On the gear motor of a welding wire feeder sits the gear that drives both feed rolls: it meshes with two 42-tooth spur gears of module 1 and 20° pressure angle at 35 mm centres, with 0.16 mm of backlash. From the gearbox's mounting face, the 14 mm shaft reaches 35 mm, its 5 x 5 mm key lies from 7 to 25 mm, the mating teeth run from 11 to 19 mm, and the housing's wall starts at 28 mm. It passes 3.6 N·m at up to 96 rpm in both directions, in a closed chamber that is greased once a year, and 400 are needed a year.

Centres of 35 mm with 42 teeth of module 1 leave 2 × 35 − 42 = 28 teeth. The blank is turned from C45 and reamed, the keyway broached, the teeth hobbed, and the whole blackened.

If one gear took all the torque, its teeth would see 3.6/0.014 = 257 N. Over 8 mm of mating width, with a form factor of 0.35, that is 257/(8 × 1 × 0.35) = 92 MPa, which C45 carries without hardening. The teeth are 10 mm wide and overlap the gears by 1.5 and 0.5 mm, so a small error along the shaft costs no contact.

A 24 mm hub adds 7.5 mm of length and stops 1 mm short of the housing. It is smaller than the 25.5 mm root circle, so the hob runs out freely. Its 5 mm wall takes an M4 set screw, a quarter turn from the keyway, which keeps the pinion from creeping along the shaft.

The part in build123d (millimetres):

```python
"""Pinion. z runs along the shaft, away from the gearbox, whose mounting face lies at z = -44."""

from math import acos, cos, degrees, pi, radians, tan
from build123d import *

CUT = Mode.SUBTRACT
UP = (0, 0, 1)
BACK = (0, 1, 0)
MODULE = 1
PINION_TEETH = 28
BACKLASH = 0.16
PINION_Z = (-34.5, -24.5)
PINION_HUB_Z = -17
PINION_KEYWAY = (5, 9.3)
PINION_HUB_D = 24
PINION_SCREW_Z = PINION_HUB_Z - 3.5
MOTOR_SHAFT = (14, 35)


def peg(point, along, d, length, mode=Mode.ADD):
    with BuildSketch(Plane(point, z_dir=along)) as circle:
        Circle(d / 2)
    extrude(circle.sketch, length, dir=along, mode=mode)


def drill(point, along, d, depth):
    peg(point, along, d, depth, CUT)


def block(xs, ys, zs, mode=Mode.ADD, plane=Plane.XY, corner=0):
    slab([(xs[0], ys[0]), (xs[1], ys[0]), (xs[1], ys[1]), (xs[0], ys[1])], *zs, mode, plane, corner)


def outline(points, plane=Plane.XY, corner=0):
    """The sketch of a polygon. Its corners are rounded alike, or by a point's third number."""
    with BuildSketch(plane) as sketch:
        Polygon(*[p[:2] for p in points], align=None)
        for x, y, radius in [(*p, corner)[:3] for p in points]:
            if radius:
                fillet(sketch.vertices().sort_by_distance((x, y, 0))[0], radius)
    return sketch.sketch


def slab(points, z0, z1, mode=Mode.ADD, plane=Plane.XY, corner=0):
    """An outline on the plane, extruded from z0 to z1."""
    extrude(outline(points, plane.offset(z0), corner), z1 - z0, dir=plane.z_dir, mode=mode)


def toothed(teeth, turn=0):
    """Involute spur teeth, 20 degrees, with a tooth on the angle turn."""
    pitch = MODULE * teeth / 2
    base, root, tip = pitch * cos(radians(20)), pitch - 1.25 * MODULE, pitch + MODULE
    involute = lambda r: tan(acos(min(base / r, 1))) - acos(min(base / r, 1))
    half = lambda r: (pi * MODULE - BACKLASH) / (4 * pitch) + involute(pitch) - involute(r)
    edges = []
    for k in range(teeth):
        spot = lambda r, side, n=k: Vector(r, 0, 0).rotate(Axis.Z, turn + 360 * n / teeth + side * degrees(half(r)))
        edges += [Edge.make_three_point_arc(spot(root, -1), spot(pitch, -1), spot(tip, -1)),
                  Edge.make_three_point_arc(spot(tip, -1), spot(tip, 0), spot(tip, 1)),
                  Edge.make_three_point_arc(spot(tip, 1), spot(pitch, 1), spot(root, 1)),
                  Edge.make_three_point_arc(spot(root, 1), spot(root, 0, k + 0.5), spot(root, -1, k + 1))]
    return Face(Wire(edges))


def keyed_bore(d, key, to, z0, z1):
    """A bore with a DIN 6885 keyway toward +x."""
    drill((0, 0, z0), UP, d, z1 - z0)
    block((0, to), (-key / 2, key / 2), (z0, z1), CUT)


with BuildPart() as pinion:
    extrude(Pos(0, 0, PINION_Z[0]) * toothed(PINION_TEETH), PINION_Z[1] - PINION_Z[0], dir=UP)
    peg((0, 0, PINION_Z[1]), UP, PINION_HUB_D, PINION_HUB_Z - PINION_Z[1])
    keyed_bore(MOTOR_SHAFT[0], *PINION_KEYWAY, PINION_Z[0], PINION_HUB_Z)
    drill((0, 0, PINION_SCREW_Z), BACK, 4, PINION_HUB_D / 2)

result = pinion.part
```
